- Stands behind a moving sensor on the chest of a motion capture harness, and keeps the wearer's shirt out of it.
- Datum: the hinge's upright axis, and the underside of the moving shelf; x outboard, z up.
- The chest plate's front face is 23 mm behind the axis. Between x = −26 and 46, the shelf and what it carries sweep back to 19.7 mm behind it.
- Below the shelf is a fixed block, from z = −1.25 to −21.25 and x = −26 to 46. Its back is 21 mm behind the axis. Two M3 screws enter it from behind the chest plate, at x = −17 and 22, z = −11.25.
- The sensor is 19 mm across, on the axis, with its top at z = 34.
- Load: cloth only.
- Four a year, for left and right.

Only 23 − 19.7 = 3.3 mm is free between the chest plate and the moving parts. A flat 2 mm sheet fits and leaves 1.3 mm of air; anything formed or ribbed would not.

The screws that hold the fixed block already pass this gap, so the guard is clamped between block and chest plate and needs no fixings of its own, only two 3.4 mm holes. Its lower part matches the block, 72 mm wide.

Above the block it stands up behind the sensor. The top edge slopes from 38 mm inboard to 28 outboard, and is 34.6 high at the axis, about level with the sensor's top. The upper corners are rounded to 4 mm, as cloth moves over them.

ABS sheet, cut on a router, is enough for a part that carries nothing. A laser would melt its edges and give off poisonous fumes, hydrogen cyanide among them. Turned over, it fits the other side.

The model, in CadQuery:

```python
"""Girdle guard. Keeps the shirt out of the reach sensor.

Drawn lying flat: x is the brief's x, y is the brief's z, and z = 0 is the middle of the sheet, 22 mm behind the hinge's axis.
"""

import math
import cadquery as cq

CLEAR = {3: 3.4, 4: 4.5}
FLANGE_T = 1
END_PLAY = 0.25
GAP = FLANGE_T + END_PLAY  # between the moving shelf and the fixed block
BASE_H, BASE_SPAN, BASE_SCREWS = 20, (-26, 46), (-17, 22)
GUARD_T, GUARD_TOP = 2, (38, 28)
LOW_R, TOP_R = 2, 4

(inner, outer), low = BASE_SPAN, -GAP - BASE_H

# the top edge slopes, tangent to both upper corners
slope = math.atan2(GUARD_TOP[0] - GUARD_TOP[1], outer - inner - 2 * TOP_R)
dx, dy = TOP_R * math.sin(slope), TOP_R * math.cos(slope)

result = (
    cq.Workplane("XY")
    .moveTo(inner + LOW_R, low)
    .lineTo(outer - LOW_R, low)
    .tangentArcPoint((outer, low + LOW_R), relative=False)
    .lineTo(outer, GUARD_TOP[1] - TOP_R)
    .tangentArcPoint((outer - TOP_R + dx, GUARD_TOP[1] - TOP_R + dy), relative=False)
    .lineTo(inner + TOP_R + dx, GUARD_TOP[0] - TOP_R + dy)
    .tangentArcPoint((inner, GUARD_TOP[0] - TOP_R), relative=False)
    .lineTo(inner, low + LOW_R)
    .tangentArcPoint((inner + LOW_R, low), relative=False)
    .close()
    .extrude(GUARD_T / 2, both=True)
    .faces(">Z")
    .workplane(origin=(0, 0, 0))
    .pushPoints([(x, low + BASE_H / 2) for x in BASE_SCREWS])
    .hole(CLEAR[3])
)
```
